A desk amplifier's connectors sit on a steel panel let into the back of its case. Design the wall that carries this panel.

Datum: the wall's centre, outer face and lower edge.

- Case: 200 mm wide, 62 mm high, walls 20 mm thick, their upper outer edges rounded to a 6 mm radius. The side walls end at 45°, with two 6 × 25 mm dowels square across each joint, 15 mm in from both outer faces, 18 and 44 mm up.
- Connector panel: 136 × 48 × 2 mm with 5.5 mm corner radii, centred 28 mm up, flush with the outer face. Four 2.5 × 14 mm wood screws on a 124 × 32 mm pattern hold it.
- Parts behind the panel reach at most 48.2 mm to each side of its centre and 15.5 mm up and down.
- Top and bottom plates, 2 mm thick, lie flush with their edges 9.3 mm in. The top one is screwed down at ±43.5 mm, 13 mm in.
- A 50 N pull on the mains connector puts up to 24 N on one panel screw.
- Heated rooms; 300 a year.

The connectors need a large opening, but the panel's screws and the top plate's screws still need sound wood. Mahogany strip with the grain along the wall keeps the length steady and can be sawn and routed without special tooling.

The window is 104 × 34 mm. That clears the parts behind the panel by at least 3.8 mm at the sides and 1.5 mm above and below, and leaves 15 mm of wood between the window and the top plate's ledge. The top plate's pilot holes are 13 mm deep, so they stop 2 mm short of the window.

Round the window, a recess 2 mm deep and 0.3 mm larger than the panel on every side lets the panel lie flush. Its screws enter 10 mm outside the window's ends. All pocket corners have a 5.5 mm radius, which a router leaves by itself.

The ends are mitred, and the dowel holes leave 3.7 mm of wood to the outer face.

The model, in FreeCAD:

```python
"""Rear wall."""

import FreeCAD as App
import Part
from FreeCAD import Vector

WIDTH = 200
HEIGHT = 62
RIM, EDGE_R = 9, 6
WALL = 20
DOWEL_D, DOWEL_L, DOWEL_INSET, DOWEL_Z = 6, 25, 15, (18, 44)  # two across each mitre
PLATE_T, PLAY = 2, 0.3
SCREW_INSET = 13
END_SCREWS = (-43.5, 43.5)
PILOT_D = 1.8
PILOT_L = 13
AXIS_Z = 28
POCKET_H = 34
POCKET_R = 5.5
WINDOW_W, REAR_W, REAR_H, REAR_R, REAR_SCREWS = 104, 136, 48, 5.5, (124, 32)


def rounded_pocket(width, height, radius, depth):
    box = Part.makeBox(width, depth, height, Vector(-width / 2, 0, AXIS_Z - height / 2))
    corners = [e for e in box.Edges if abs(e.tangentAt(e.FirstParameter).y) > 0.99]
    return box.makeFillet(radius, corners)


def prism(points, direction):
    return Part.Face(Part.makePolygon(points + points[:1])).extrude(direction)


section = [
    (0, 0),
    (RIM, 0),
    (RIM, PLATE_T),
    (WALL, PLATE_T),
    (WALL, HEIGHT - PLATE_T),
    (RIM, HEIGHT - PLATE_T),
    (RIM, HEIGHT),
    (0, HEIGHT),
]
mitred_plan = prism(
    [
        Vector(-WIDTH / 2, 0, 0),
        Vector(WIDTH / 2, 0, 0),
        Vector(WIDTH / 2 - WALL, WALL, 0),
        Vector(-WIDTH / 2 + WALL, WALL, 0),
    ],
    Vector(0, 0, HEIGHT),
)
wall = prism([Vector(-WIDTH / 2, y, z) for y, z in section], Vector(WIDTH, 0, 0))
top_rear_edge = [
    e for e in wall.Edges if e.CenterOfMass.isEqual(Vector(0, 0, HEIGHT), 1e-5)
]
wall = wall.makeFillet(EDGE_R, top_rear_edge).common(mitred_plan)

# Dowel holes, square to the mitres
dowel_holes = [
    Part.makeCylinder(
        DOWEL_D / 2,
        DOWEL_L / 2 + 0.5,
        Vector(s * (WIDTH / 2 - DOWEL_INSET), DOWEL_INSET, z),
        Vector(-s, -1, 0),
    )
    for s in (-1, 1)
    for z in DOWEL_Z
]

# Pilot holes in the top and in the rear
top_pilots = [
    Part.makeCylinder(
        PILOT_D / 2,
        PILOT_L,
        Vector(x, SCREW_INSET, HEIGHT - PLATE_T),
        Vector(0, 0, -1),
    )
    for x in END_SCREWS
]
rear_pilots = [
    Part.makeCylinder(
        PILOT_D / 2,
        PILOT_L,
        Vector(i * REAR_SCREWS[0] / 2, PLATE_T, AXIS_Z + j * REAR_SCREWS[1] / 2),
        Vector(0, 1, 0),
    )
    for i in (-1, 1)
    for j in (-1, 1)
]

for hole in dowel_holes + top_pilots + rear_pilots:
    wall = wall.cut(hole)

result = (
    wall.cut(rounded_pocket(REAR_W + 2 * PLAY, REAR_H + 2 * PLAY, REAR_R, PLATE_T))
    .cut(rounded_pocket(WINDOW_W, POCKET_H, POCKET_R, WALL))
    .removeSplitter()
)
Part.show(result)
```
